- Closes the lower end of a small air cylinder and stops the piston's downward stroke.
- Datum: the cover's outer face, z = 0, inward positive.
- Seat: 22 mm bore with a shoulder at z = 6.1. A DIN 472 22 x 1 circlip holds the cover at z = 0.
- Seal: O-ring 17.8 x 2.4, static.
- The piston's tail, 9.9 mm across, must stop at z = 3.5. A 16 mm ring on the piston comes down to z = 6.5.
- Pressure up to 7 bar pushes outward with 266 N. In the other stroke the tail presses with 165 N, up to 20 times a minute.
- Dry air and grease. Yearly need: 1,000.

The loads are small, so weight and easy turning decide: 6061-T6 bar, turned, grooved and parted off, then anodised against wear and corrosion.

The disc is 21.9 mm across, 0.05 mm clear of its seat all round, and 6 mm thick, leaving 0.1 mm so that the circlip snaps in. The O-ring groove is 3.2 mm wide at mid-height, with lips of 1.4 mm. Its floor is 18 mm across, which squeezes the cord by (2.4 − 2.0)/2.4 = 17%, a firm grip for a seal that does not slide.

A 12.5 mm pocket, 2.5 mm deep, lets the tail sink into the cover instead of lengthening the cylinder. Its floor, 3.5 mm thick, is the stop. Between pocket and groove 2.75 mm of metal remains. Both rims are chamfered to ease fitting.

CAD program (build123d, mm):

```python
"""End cover."""

from build123d import *

MOUTH = 0.3  # chamfer of the disc's outer rims and the pocket's rim
SEAT_D = 22
GLAND_W = 3.2
COVER_GLAND_D = 18
COVER_D, COVER_H = SEAT_D - 0.1, 6
COVER_POCKET_D, COVER_POCKET_DEPTH = 12.5, 2.5
ON_BASE = (Align.CENTER, Align.CENTER, Align.MIN)

with BuildPart() as cover:
    Cylinder(COVER_D / 2, COVER_H, align=ON_BASE)
    chamfer(cover.edges().filter_by(GeomType.CIRCLE), MOUTH)

    # O-ring groove
    with BuildSketch(Plane.XY.offset(COVER_H / 2)):
        Circle(COVER_D)
        Circle(COVER_GLAND_D / 2, mode=Mode.SUBTRACT)
    extrude(amount=GLAND_W / 2, both=True, mode=Mode.SUBTRACT)

    # Pocket whose floor stops the plunger's tail
    with Locations((0, 0, COVER_H)):
        Hole(COVER_POCKET_D / 2, COVER_POCKET_DEPTH)
    chamfer(cover.edges().group_by(Axis.Z)[-1].sort_by(SortBy.RADIUS)[0], MOUTH)

result = cover.part
```
